- Catches leaks behind a two-chamber wet machine and leads them to one outlet.
- Datum: top edge of the frame's rear cross tube, at its middle. The tube's rear face is 30 mm high.
- A drip pan 392 mm wide, at datum height, overhangs that face by 10 mm. Hose joints above can drip up to 30 mm behind it.
- Wiring bundles leave 474 mm of free width.
- The lower chamber slides out beneath: its top is 34 mm below the datum and reaches 203 mm to each side.
- The outlet takes a pipe of 25 mm outside diameter, which hangs below and must clear that chamber.
- Flow: up to 10 l/min of clean water.
- Technicians reach past it; the part is too large for the shop's tumbler.
- 60 a year.

I fold the gutter from one laser-cut blank of 1.5 mm 304, which needs no tool.

- It is 470 mm wide, 70 mm deep front to back and 30 mm high. The front wall matches the tube's face, to which it is welded, and the rear wall stands 40 mm beyond the farthest drip.
- The outlet sits 219 mm to one side. Its 25 mm pipe then clears the sliding chamber by 3.5 mm and still lands on flat floor, just inside the end bend.
- The hole is 22 mm. At 10 l/min it needs about 27 mm of water over it as a plain orifice, and the gutter holds 28.5 mm.
- The fold reliefs leave small gaps at the corners, which must be welded shut.
- The upper edges are broken 0.3 mm with an abrasive brush, for the hands that pass them.

The model, in build123d:

```python
"""Gutter. Hangs under the pan's edge and the hose joints. The pipe under its hole stands beside the lower chamber's way out, and passes 10 l/min to the site's leak hose.
The origin is in the middle of the underside, 35 mm behind the brief's datum and 30 mm below it; Y points rearward and Z up."""

from build123d import *

PAN_T = 1.5
PAN_GUTTER, GUTTER_OUTLET, GUTTER_SPOUT = (470, 70, 30), (219, 18), (25, 22, 30)
DEBURR = 0.3  # on the cut edges of sheet that a hand meets
SIDES = (-1, 1)


def outline(points, radius=0, plane=Plane.XY):
    with BuildSketch(plane) as sketch:
        area = sum(a[0] * b[1] - b[0] * a[1] for a, b in zip(points, points[1:] + points[:1]))
        Polygon(*(points if area > 0 else points[::-1]), align=None)
        if radius:
            fillet(sketch.vertices(), radius)
    return sketch.sketch


def corners(x0, x1, y0, y1):
    return [(x0, y0), (x1, y0), (x1, y1), (x0, y1)]


def centred(width, height, x=0, y=0):
    return corners(x - width / 2, x + width / 2, y - height / 2, y + height / 2)


def discs(spots, diameter, plane=Plane.XY):
    with BuildSketch(plane) as sketch:
        with Locations(*spots):
            Circle(diameter / 2)
    return sketch.sketch


def drill(spots, diameter, depth, plane=Plane.XY):
    extrude(discs(spots, diameter, plane), -depth, mode=Mode.SUBTRACT)


def channel(width, height, t, plane):
    """A sheet bent to a U with an inside radius of one thickness."""
    with BuildSketch(plane) as sketch:
        with Locations((0, height)):
            RectangleRounded(width, 2 * height, 2 * t)
            RectangleRounded(width - 2 * t, 2 * (height - t), t, mode=Mode.SUBTRACT)
            Rectangle(width, height, align=(Align.CENTER, Align.MIN), mode=Mode.SUBTRACT)
    return sketch.sketch


def folded_pan(width, length, height, t):
    """A sheet with four flanges folded up and a relief at each corner."""
    with BuildPart() as pan:
        extrude(outline(centred(width - 4 * t, length - 4 * t)), t)
        for plane, span, run in ((Plane.XZ, width, length), (Plane.YZ, length, width)):
            extrude(channel(span, height, t, plane), run / 2 - 2 * t, both=True)
            for side in SIDES:
                wall = centred(t, height - 3 * t, side * (span - t) / 2, (height + 3 * t) / 2)
                extrude(outline(wall, plane=plane), run / 2 - t - 0.3, both=True)
    return pan.part


def flange_edges(pan):
    """The cut edges of a folded pan above its bends."""
    return pan.edges().filter_by(lambda edge: edge.center().Z > 4 * PAN_T and edge.length > 2 * PAN_T)


brushed = True

with BuildPart() as gutter:
    add(folded_pan(*PAN_GUTTER, PAN_T))
    drill([GUTTER_OUTLET], GUTTER_SPOUT[1], -PAN_T)
    if brushed:
        chamfer(flange_edges(gutter), DEBURR)

result = gutter.part
```
